Steering fin for an underwater vehicle, four per vehicle, 80 a year. Radii are from the hull axis; fore and aft are from the fin's shaft axis.

- Turns ±30°. At 3 m/s, hard over, it takes 30 N; the water may ask at most 0.5 N m at the shaft.
- Tail surface below it: radius 92 mm at 33 mm fore, 73 at 14 mm aft, 44 at 73 mm aft. A round plate of 31 mm diameter on the shaft axis tops out at 76.5 mm.
- The vehicle may be set down with a shelf 150 mm from its axis.
- A steel clamp drives the fin. Its block is 12 mm long, from radius 81 to 96, reaching 8.2 and 6.3 mm to the sides; set screws on the 8.2 mm side need access. Blades 4 mm thick run 30 mm aft at full height, and 18 mm fore, where they reach up to radius 96 from 88 at the block and 91 at the tip.
- The shaft goes on to radius 104 at 7.7 mm diameter.
- A 3 × 10 mm cross pin sits 12 mm aft at radius 88.5.
- Jam torque 6 N m. Sea water.

A symmetric 12% section steers equally both ways. The chord is 106 mm and the shaft stands 33 mm behind the leading edge, but the slanted root puts most of the area aft. Taken in strips, the quarter chord lies on average about 12 mm behind the shaft, where 30 N ask 0.4 N m. In a stall the force moves back to some 40% of the chord, 24 mm behind the shaft. With a force coefficient of about 1, the fin's 35 cm² then take 16 N at 3 m/s, which again ask 0.4 N m. Both are under 0.5 N m, but with little to spare: the full 30 N at 24 mm would ask 0.7 N m. The tip stands at radius 107, well inside the shelf's limit. The root follows the tail with some 3 to 4.5 mm of gap, passes the round plate by about 0.5 mm, and the trailing edge is left about 1.3 mm thick for handling.

The curved root and the inner pocket make it a printed part: PA12, filled and painted.

The clamp enters from the root. A 12.3 mm window shows its block and leaves the set screws open. A 4.3 mm slot takes the blades, whose flanks turn the fin. In a jam, 6 N m over roughly 30 mm between the blades is 200 N, or about 3 MPa on average on the smaller one; the edges see more. The glue then only fills the play.

An 8 mm bore above the clamp lets the shaft's end steady the tip. The cross pin's 3.1 mm hole stops short of the far skin.

The part in build123d (millimetres):

```python
"""Fin. x points aft from the shaft's axis and z outward along it; z = 0 lies at radius 81."""

from build123d import *

FIN_LEAD, FIN_CHORD, FIN_TIP, FIN_THICK = 33, 106, 107, 0.12  # NACA 0012
FIN_ROOT = [(-FIN_LEAD, 95), (14, 77.6), (FIN_CHORD - FIN_LEAD, 48)]  # x, radius from the hull axis: follows the tail surface
CLAMP_AT = 81
CLAMP_W = 12
CLAMP_H = 15
WING_T = 4
WING_AFT = 30
WING_FORE = 18
FIN_PIN_D, FIN_PIN_L, FIN_PIN_AT = 3, 10, 12  # through the aft wing into the nylon on both sides; its hole is filled and painted over
FIN_SHAFT_AT = 35
FIN_SHAFT_L = 69
FIN_SQUARE = 8


def up(z):
    return Pos(0, 0, z)


OVER = Rot(180, 0, 0)


def turned(outline):
    """Half section of a turned outline."""
    with BuildSketch(Plane.XZ) as half:
        Polygon(*[(d / 2, z) for d, z in outline], align=None)
    return Plane.XZ * half.sketch_local


def through(d, depth):
    return [(0, 2), (d, 2), (d, -depth), (0, -depth)]


def holes(outline, places):
    """Cuts one hole at each place of the piece being built."""
    tool = Solid.revolve(turned(outline).face(), 360, Axis.Z)
    add([p * tool for p in places], mode=Mode.SUBTRACT)


SQUARE_AT = CLAMP_AT - FIN_SHAFT_AT
FIN_PIN = Pos(FIN_PIN_AT, 0, CLAMP_H / 2) * Rot(-90, 0, 0)

def flank(u):
    return 5 * FIN_THICK * FIN_CHORD * (0.2969 * u ** 0.5 - 0.126 * u - 0.3516 * u ** 2 + 0.2843 * u ** 3 - 0.1015 * u ** 4) + 0.5 * u ** 2

side = [(u * FIN_CHORD - FIN_LEAD, flank(u)) for u in (0.01, 0.04, 0.1, 0.2, 0.35, 0.55, 0.78, 1)]
root = [(z, r - CLAMP_AT) for z, r in FIN_ROOT]
top = FIN_TIP - CLAMP_AT
with BuildPart() as fin:
    with BuildSketch(Plane.XY.offset(top)):
        with BuildLine():
            Spline(*side[::-1], (-FIN_LEAD, 0), *[(x, -y) for x, y in side])
            Line(side[-1], (side[-1][0], -side[-1][1]))
        make_face()
    extrude(amount=FIN_TIP, dir=(0, 0, -1))
    with BuildSketch(Plane.XZ):
        with BuildLine():
            first, last = (root[0][0] - 1, root[0][1] + 0.3), (root[2][0] + 1, root[2][1] - 0.5)
            ThreePointArc(first, root[1], last)
            Polyline(last, (last[0], -FIN_TIP), (first[0], -FIN_TIP), first)
        make_face()
        with Locations((0, CLAMP_H)):
            Rectangle(CLAMP_W + 0.3, 2 * CLAMP_H, align=(Align.CENTER, Align.MAX))
    extrude(amount=FIN_CHORD, both=True, mode=Mode.SUBTRACT)
    with Locations((-WING_FORE - 0.3, 0, CLAMP_H)):
        Box(WING_FORE + WING_AFT + 0.6, WING_T + 0.3, 2 * CLAMP_H, align=(Align.MIN, Align.CENTER, Align.MAX), mode=Mode.SUBTRACT)
    holes(through(FIN_SQUARE, FIN_SHAFT_L + 0.5 - SQUARE_AT - CLAMP_H), [up(CLAMP_H) * OVER])
    holes(through(FIN_PIN_D + 0.1, FIN_PIN_L), [FIN_PIN * up(FIN_PIN_L / 2)])

result = fin.part
```
